Four places in a small switch box need a permanent pivot or guide for a flat moving part 2.5 mm thick: two levers turn on them, and one slide runs on a pair, which also stops its travel. The moving parts have holes or slots 8.25 wide, and the fixed sheet behind them, always 2.5 mm thick in total, has 5.1 mm holes. Loads are springs of up to 18 N and the push or pull of a hand, the box is used indoors, and we need 8,000 a year.

With 8,000 a year of one small round part that must be upset at assembly anyway, cold heading in soft C10C steel suits it. It is zinc plated.

The shoulder is 8 mm across, which leaves 0.25 mm of play in the 8.25 mm holes. It is 3 mm long for a 2.5 mm part, so staking the rivet can't pinch the part: 0.5 mm of end play remains. The head, 12 across and 2 thick, overlaps the hole by nearly 2 mm all round.

A 5 mm spigot passes through the fixed sheet. Its end is set into a tail 8 across and 1.6 thick, clamping the sheet against the shoulder's step. Every carrying sheet adds up to 2.5 mm, so one length serves all four places.

The model, in FreeCAD:

```python
"""Shoulder rivet. Its shoulder stands on z = 0; the tail is upset under the plate that carries it."""

import FreeCAD as App
import Part
from FreeCAD import Vector

PLATE = 2.5
PLAY = 0.25
SHOULDER_D, SHOULDER_L, SPIGOT_D, RIVET_HEAD, SET_HEAD = 8, PLATE + 2 * PLAY, 5, (12, 2), (8, 1.6)
tail = SET_HEAD
shoulder = SHOULDER_L
d = SHOULDER_D
spigot = SPIGOT_D
head = RIVET_HEAD

rivet = Part.makeCylinder(d / 2, shoulder).multiFuse([
    Part.makeCylinder(spigot / 2, PLATE, Vector(0, 0, -PLATE)),
    Part.makeCylinder(head[0] / 2, head[1], Vector(0, 0, shoulder)),
]).removeSplitter()
top = shoulder + head[1]
rivet = rivet.makeFillet(0.5, [e for e in rivet.Edges if abs(e.CenterOfMass.z - top) < 1e-4])
rivet = rivet.fuse(Part.makeCylinder(tail[0] / 2, tail[1], Vector(0, 0, -PLATE - tail[1])))

result = rivet.removeSplitter()
Part.show(result)
```
